Case for a valve's geared drive; 400 a year, no money for dies.

- Datum: shaft axis at the front face; x back, y toward the motor, z up.
- Front: spigot 37.97 × 3 mm; M4 screws at y ±61.5, z ±18. Coupling, 25 mm across, back to x 17.2.
- Bearings: 19 mm, x 18 to 24, with a 22 × 1.5 mm flange at the back; 15 mm, x 58 to 63, with a 0.8 mm spring washer behind.
- Gear: 61.2 mm across, x 49.5 to 56.5.
- Motor: face x 65, axis y 37.5, pilot 38.1 × 1.6 mm, M4 on a 47.14 mm square, flange 57.2 mm square. Its pinion carries a 20 mm collar.
- Connector: face x 89, centre y −33, z 13, barrel 28.6 mm, M3 on a 29.4 mm square.
- Switch bar: underside z 19.5, M4 at x 44, y ±59.
- Motor lead: 7 mm grommet for a 6 mm wall.
- Lid: z 36, six M3 screws.
- Torque 3.2 N m; air to 40 °C.

The bearings, the front spigot and the motor must sit true to one another, so one block carries every seat. With no money for a die, I mill it from 6061. Powder coating follows, with seats and threads masked.

The plan is an L, 89 × 140 mm and 72 mm high. The motor fills the notch, and the connector has the longer arm's end.

Both bearing seats are bored from the front, first 19 mm, then 15 mm, so they share one set-up and one axis. The motor's pilot seat is 38.13 mm; its place fixes the gears' centre distance.

The room opens upward in two steps. The upper step leaves ledges at z 19.5 for the switch bar. The lower one goes 68 mm down from the rim, so its corners have a 10 mm radius: a cutter of nearly 20 mm can reach the floor without being slender.

Side walls are 6 mm above the ledges and 16 mm below them, the floor is 4 mm and the motor wall 7 mm. The front wall is 12 mm at the top and 22.5 mm lower down, where it holds the front bearing.

CAD program (CadQuery, mm):

```python
"""Housing."""

from math import radians, tan
import cadquery as cq

PITCH = {2: 0.4, 2.5: 0.45, 3: 0.5, 4: 0.7, 5: 0.8}
SLIP = 0.03
EDGE = 0.3
LEAD_IN = 30
PLATE_SCREWS = [(y, z) for y in (-61.5, 61.5) for z in (-18, 18)]
SPIGOT_D = 38
HOUSING_L, HOUSING_W, HOUSING_H, HOUSING_R, MOTOR_FACE, STEP_Y = 89, 140, 72, 1.5, 65, 7
SIDE, RIM = HOUSING_W / 2, HOUSING_H / 2
INSET = 4
GROMMET_NOOK = 3
FRONT_WALL, MOTOR_WALL, WALL, FLOOR, POCKET_R = 12, 7, 6, 4, 10
LEDGE_W, LEDGE_Z, BOSS_Y, BEARING_WALL = 10, 19.5, -12, 22.5
BACK = MOTOR_FACE - MOTOR_WALL
FRONT_BEARING, REAR_BEARING = (8, 11.5, 19, 6), (6, 8.9, 15, 5)  # F698, 696: bore, inner ring, outside, width
FLANGE_T = 1.5
SPIGOT_SEAT, COUPLING_ROOM, PINION_HOLE = 3.5, 28, 24
TAP_DEPTH, MOTOR_TAP, PLATE_TAP, BRACKET_TAP = 7.5, 8.5, 11, 10.5


def ell(front, motor_face, end, side, step):
    return [(front, -side), (end, -side), (end, step), (motor_face, step), (motor_face, side), (front, side)]


def square(y, z, pitch):
    return [(y + i * pitch / 2, z + j * pitch / 2) for i in (-1, 1) for j in (-1, 1)]


OUTLINE = ell(0, MOTOR_FACE, HOUSING_L, SIDE, STEP_Y)
UPPER_ROOM = ell(FRONT_WALL, BACK, HOUSING_L - WALL, SIDE - WALL, STEP_Y - WALL)
LOWER_ROOM = ell(BEARING_WALL, BACK, HOUSING_L - WALL, SIDE - WALL - LEDGE_W, BOSS_Y)
COVER_SCREWS = [(x, y) for y, end in ((INSET - SIDE, HOUSING_L), (STEP_Y - INSET, HOUSING_L), (SIDE - INSET, MOTOR_FACE))
                for x in (INSET, end - INSET)]
MOTOR_HOLES = 47.14
PILOT_D = 38.1
PILOT_SEAT_D, PILOT_SEAT = PILOT_D + SLIP, 2  # the pilot sets the centre distance
GROMMET_X = 77.5
GROMMET_Z = 24
GROMMET_D = 7
GROMMET_HOLE = 8
PLUG_Y = -33
PLUG_Z = 13
PLUG_HOLES = 29.4
PLUG_HOLE_D = 29
PLUG_BACK = 8
MODULE = 0.6
PINION_TEETH = 25
GEAR_TEETH = 100
MOTOR_Y = MODULE * (PINION_TEETH + GEAR_TEETH) / 2
MOTOR_SCREWS, PLUG_SCREWS = square(MOTOR_Y, 0, MOTOR_HOLES), square(PLUG_Y, PLUG_Z, PLUG_HOLES)
WAVE_GAP = 0.8
SHAFT_END = BACK + REAR_BEARING[3]
SHIM_X = BEARING_WALL + FLANGE_T
BEARING_X = SHIM_X - FRONT_BEARING[3]
BRACKET_X = 44
BRACKET_SCREWS = [(BRACKET_X, s * (SIDE - WALL - LEDGE_W / 2)) for s in (-1, 1)]
CENTRE = [(0, 0)]


def holes(body, plane, places, d, depth):
    return body.cut(cq.Workplane(plane).pushPoints(places).circle(d / 2).extrude(-depth))


def core_depth(m, depth):
    return depth + 2 * PITCH[m]


def tapped(body, plane, places, m, depth):
    body = holes(body, plane, places, m, depth)
    return holes(body, plane, places, m - PITCH[m], core_depth(m, depth))


def front(x):
    """A face that looks toward -x."""
    return cq.Plane((x, 0, 0), (0, -1, 0), (-1, 0, 0))


def rounded(points, radius, floor, nook=None, nook_radius=0):
    """A prism from floor to rim with round corners; the corner numbered nook has a radius of its own."""
    shape = cq.Workplane("XY", origin=(0, 0, floor)).polyline(points).close().extrude(RIM - floor)
    for k, point in enumerate(points):
        corner = cq.selectors.NearestToPointSelector((*point, 0))
        shape = shape.edges("|Z").edges(corner).fillet(nook_radius if k == nook else radius)
    return shape


def lead_in(wide, narrow):
    return (wide - narrow) / 2 / tan(radians(LEAD_IN))


def funnel(body, plane, d, flare=EDGE):
    cone = cq.Solid.makeCone(d / 2 + flare, d / 2, lead_in(d + 2 * flare, d), plane.origin, plane.zDir * -1)
    return body.cut(cq.Workplane(obj=cone))


housing = (
    rounded(OUTLINE, HOUSING_R, -RIM)
    .cut(rounded(UPPER_ROOM, POCKET_R, LEDGE_Z, 2, GROMMET_NOOK))
    .cut(rounded(LOWER_ROOM, POCKET_R, FLOOR - RIM))
)
for d, depth in ((SPIGOT_D, SPIGOT_SEAT), (COUPLING_ROOM, BEARING_X), (FRONT_BEARING[2], BEARING_WALL), (REAR_BEARING[2], SHAFT_END + WAVE_GAP)):
    housing = holes(housing, front(0), CENTRE, d, depth)
housing = funnel(housing, front(0), SPIGOT_D)
housing = tapped(housing, front(0), PLATE_SCREWS, 4, PLATE_TAP)
motor_face = cq.Plane.named("YZ", (MOTOR_FACE, 0, 0))
end = cq.Plane.named("YZ", (HOUSING_L, 0, 0))
housing = holes(housing, motor_face, [(MOTOR_Y, 0)], PILOT_SEAT_D, PILOT_SEAT)
housing = holes(housing, motor_face, [(MOTOR_Y, 0)], PINION_HOLE, MOTOR_WALL + 1)
housing = tapped(housing, motor_face, MOTOR_SCREWS, 4, MOTOR_TAP)
housing = holes(housing, end, [(PLUG_Y, PLUG_Z)], PLUG_HOLE_D, PLUG_BACK)
housing = tapped(housing, end, PLUG_SCREWS, 3, TAP_DEPTH)
housing = holes(housing, cq.Plane.named("ZX", (0, STEP_Y, 0)), [(GROMMET_Z, GROMMET_X)], GROMMET_D, GROMMET_HOLE)
housing = tapped(housing, cq.Plane.named("XY", (0, 0, RIM)), COVER_SCREWS, 3, TAP_DEPTH)
housing = tapped(housing, cq.Plane.named("XY", (0, 0, LEDGE_Z)), BRACKET_SCREWS, 4, BRACKET_TAP)

result = housing
```
